A technician tightens this ring by hand to lock a quadcopter's 20 mm landing leg in its plastic socket, and slackens it to change the leg. Measured down the leg from the face where the socket meets the frame, the socket has an M25 x 1.5 outside thread from 24 to 36 mm, then four springy jaws whose outer cone, 11° to the axis, runs from 40.5 mm to the tip at 44 mm, where it is 21.8 mm across. The leg slides in through the ring, which sees dust and grass; 2,000 a year.

Turning the thread has to become a squeeze on the jaws, so the inside carries a thread and then a matching 11° cone. Each turn advances 1.5 mm and closes the jaws by 1.5 x tan 11° = 0.29 mm on the radius, which fingers can drive.

It is moulded in PA6, tough enough to be dropped and retightened. The core forms the cone, and the thread is tapped afterwards in a jig, which spares the mould an unscrewing core. About 8.5 mm of thread engages, nearly six turns.

The ring is 22 mm long and 32 mm across, and narrows to 28 mm at its lower end. Six shallow flutes give fingers a hold; they run out at the narrow end, so the mould opens straight. The end hole clears the leg by 0.2 mm all round, so the ring grips through the jaws alone.

The part in CadQuery (millimetres):

```python
"""Collar."""

import math
import cadquery as cq

DRAFT = 1
SLOPE = math.tan(math.radians(DRAFT))
LEG_D = 20
SOCKET_L = 44
COLLET_THREAD_D = 25
COLLET_PITCH = 1.5
COLLAR_THREAD = (27.5, 37.5)
COLLAR_TAP_D = 23.5
COLLET_TIP_D = 21.8
JAW_CONE_START = 40.5
JAW_CONE_ANGLE = 11
COLLAR_D, COLLAR_TIP_D, COLLAR_START, COLLAR_L, COLLAR_FLUTES = 32, 28, 25, 22, 6


def turned(*profile):
    """A closed (radius, z) profile revolved about z."""
    return cq.Workplane("XZ").polyline(profile).close().revolve(360, (0, 0), (0, 1))


def taper(d, z0, z1, slope=SLOPE):
    """A round boss or core pin: d across at z0, and narrower by its draft at z1."""
    return turned((0, z0), (d / 2, z0), (d / 2 - slope * abs(z1 - z0), z1), (0, z1))


def cone_r(depth):
    """The cone on which collar and jaws meet."""
    return COLLET_TIP_D / 2 + (SOCKET_L - depth) * math.tan(math.radians(JAW_CONE_ANGLE))


def collar_moulding():
    """Drawn where it sits on the socket. Its cone presses the collet's jaws onto the leg."""
    (start, end), tip, mouth = COLLAR_THREAD, -COLLAR_START - COLLAR_L, COLLET_THREAD_D / 2 + 0.5
    body = turned(
        (mouth, -COLLAR_START),
        (COLLAR_D / 2, -COLLAR_START),
        (COLLAR_D / 2 - 0.3, -end),
        (COLLAR_TIP_D / 2, tip),
        (LEG_D / 2 + 0.2, tip),
        (LEG_D / 2 + 0.2, -SOCKET_L - 1),
        (cone_r(SOCKET_L + 1), -SOCKET_L - 1),
        (cone_r(JAW_CONE_START), -JAW_CONE_START),
        (COLLAR_TAP_D / 2, -start),
        (mouth, -start),
    )
    flute = taper(7, tip, -COLLAR_START - 3).val()
    flutes = (
        cq.Workplane("XY")
        .polarArray(COLLAR_D / 2 + 2, 0, 360, COLLAR_FLUTES)
        .eachpoint(lambda loc: flute.moved(loc))
    )
    return body.cut(flutes)


collar = collar_moulding()
for d, depth in ((COLLET_THREAD_D, COLLAR_THREAD[1]), (COLLAR_TAP_D, COLLAR_THREAD[1] + 1.6 * COLLET_PITCH)):
    collar = collar.cut(cq.Workplane("XY").circle(d / 2).extrude(-depth))

result = collar
```
